A quadcopter's two antennas need a holder at the tail that survives rough landings. 2,000 a year.

Datum: the middle between two rear posts, on the lower body plate; y aft, z up.
- Posts: 5 mm in diameter and 35 mm tall, at x = ±14, closed above and below by the body plates, whose edges end at y = 5.5.
- Video antenna: a right-angle SMA socket with a 6.35 mm thread and an 8 mm square body, which must not turn when the antenna is screwed on. The antenna's stalk bends by 19°. Its cap must stand within 15° of upright and clear of the plates.
- Control antenna: a level T, 168 mm wide, at least 40 mm behind the posts. It is held by its 3.5 mm sleeve, which is 59.5 mm long with a 6 mm feed block at the middle, and must be replaceable without tools.

Antennas that stick out behind a landing aircraft should give way and spring back, so the holder is one moulding in TPU.

Two sleeves slide over the posts, and the body plates shut them in. Their bores taper from 5.7 mm at the bottom to 5 mm at the top, which lets the core out and leaves a close fit on the posts there, without squeeze.

The SMA socket sits in a 2.5 mm ramp tilted 31° aft. Less the stalk's 19°, the cap leans 12°. Under the ramp the room narrows to jaws 8.2 mm apart at the bottom, which stop the 8 mm body from turning.

Two booms and a crossbar carry four clips, 49.5 mm behind the posts. Their 3.2 mm bores grip the 3.5 mm sleeve, and 2.7 mm mouths let it snap in by hand. The inner two flank the feed block and keep the T centred.

The part in build123d (millimetres):

```python
"""Tail holder."""

import math
from build123d import *

BAY_H = 35  # between the plates
DRAFT = 0.6
STANDOFF_D = 5
TAIL_POST = (14, 137.5)
SLEEVE_D, HOLDER_WALL, HOLDER_PARTING = 8.8, 2.5, 3
SMA_Y = 20
SMA_Z = 8.8
SMA_TILT = 31
SMA_HOLE = 6.5
SMA_BODY = 8
RAMP_W, RAMP_L, JAW_Y = 17, 26.5, 11
CLIP_X, CLIP_Y, CLIP_D, CLIP_W, CLIP_BORE, CLIP_MOUTH, BOOM_W, BOOM_H = 26.5, 49.5, 7.5, 4.5, 3.2, 2.7, 3.5, 4
BAR_Y, BAR_W, BAR_H, FEED_W = 3.6, 2.4, 3, 6  # a bar behind the dipole carries two more clips, which flank its feed block
UP = (Align.CENTER, Align.CENTER, Align.MIN)
DOWN = (Align.CENTER, Align.CENTER, Align.MAX)
SLOPE = math.tan(math.radians(DRAFT))


def pair(x, y):
    return [(x, y), (-x, y)]


CLIPS = pair(CLIP_X, CLIP_Y) + pair((FEED_W + CLIP_W) / 2, CLIP_Y)
SMA_SEAT = Pos(0, SMA_Y, SMA_Z) * Rot(-SMA_TILT, 0, 0)


def holder_room():
    """The room under the ramp, for the SMA socket and its cable. Aft it narrows to jaws that keep the socket's square body from turning."""
    wide, jaw, back = RAMP_W / 2 - HOLDER_WALL + 0.3, SMA_BODY / 2 + 0.1, RAMP_L - HOLDER_WALL
    half = [(wide, -2), (wide, JAW_Y - 3), (jaw, JAW_Y), (jaw, back)]
    with BuildPart() as room:
        with BuildSketch(Plane.XY.offset(-1)):
            Polygon(*half, *[(-x, y) for x, y in half[::-1]], align=None)
        extrude(amount=BAY_H, taper=DRAFT)
        split(bisect_by=Plane(SMA_SEAT).offset(-HOLDER_WALL), keep=Keep.BOTTOM)
    return room.part


def sma_hole():
    """Square to the ramp."""
    with BuildPart() as hole:
        with Locations(SMA_SEAT):
            Cylinder(SMA_HOLE / 2, HOLDER_WALL, align=DOWN)
    return hole.part


def holder_bores():
    """The sleeves fit the standoffs closely at their tops."""
    with BuildPart() as bores:
        with Locations(*pair(TAIL_POST[0], 0)):
            Cone(STANDOFF_D / 2 + BAY_H * SLOPE, STANDOFF_D / 2, BAY_H, align=UP)
    return bores.part


def clip_bores():
    with BuildPart() as bores:
        with Locations(*[(x, y, HOLDER_PARTING) for x, y in CLIPS]):
            Cylinder(CLIP_BORE / 2, CLIP_W + 2, rotation=(0, 90, 0))
            Box(CLIP_W + 2, CLIP_MOUTH, CLIP_D, align=UP)
            with Locations((0, 0, CLIP_D / 2 + 0.6)):
                Box(CLIP_W + 2, CLIP_MOUTH + 0.4, CLIP_MOUTH + 0.4, rotation=(45, 0, 0))  # passes just above the clip's round top and cuts nothing: the mouth's edges stay plain
    return bores.part


parting = Plane.XY.offset(HOLDER_PARTING)
with BuildPart() as holder:
    with BuildSketch(parting) as ramp:
        Rectangle(2 * TAIL_POST[0], HOLDER_WALL)
        with Locations((0, RAMP_L / 2)):
            Rectangle(RAMP_W, RAMP_L)
    extrude(amount=BAY_H * 2 / 3, taper=DRAFT)
    extrude(ramp.sketch, amount=-HOLDER_PARTING)
    split(bisect_by=Plane(SMA_SEAT), keep=Keep.BOTTOM)
    with BuildSketch(parting) as sleeves:
        with Locations(*pair(TAIL_POST[0], 0)):
            Circle(SLEEVE_D / 2)
    extrude(amount=BAY_H - HOLDER_PARTING, taper=DRAFT)
    extrude(sleeves.sketch, amount=-HOLDER_PARTING)
    with BuildSketch(parting):
        for side in (1, -1):
            foot, tip = Vector(side * TAIL_POST[0], 0), Vector(side * CLIP_X, CLIP_Y - CLIP_D / 2)
            SlotCenterPoint((foot + tip) / 2, tip, BOOM_W)
    extrude(amount=BOOM_H / 2, both=True)
    with Locations((0, CLIP_Y + BAR_Y, HOLDER_PARTING)):
        Box(2 * CLIP_X, BAR_W, BAR_H)
    with Locations(*[(x, y, HOLDER_PARTING) for x, y in CLIPS]):
        Cylinder(CLIP_D / 2, CLIP_W, rotation=(0, 90, 0))
    add([holder_room(), holder_bores(), clip_bores(), sma_hole()], mode=Mode.SUBTRACT)

result = holder.part
```
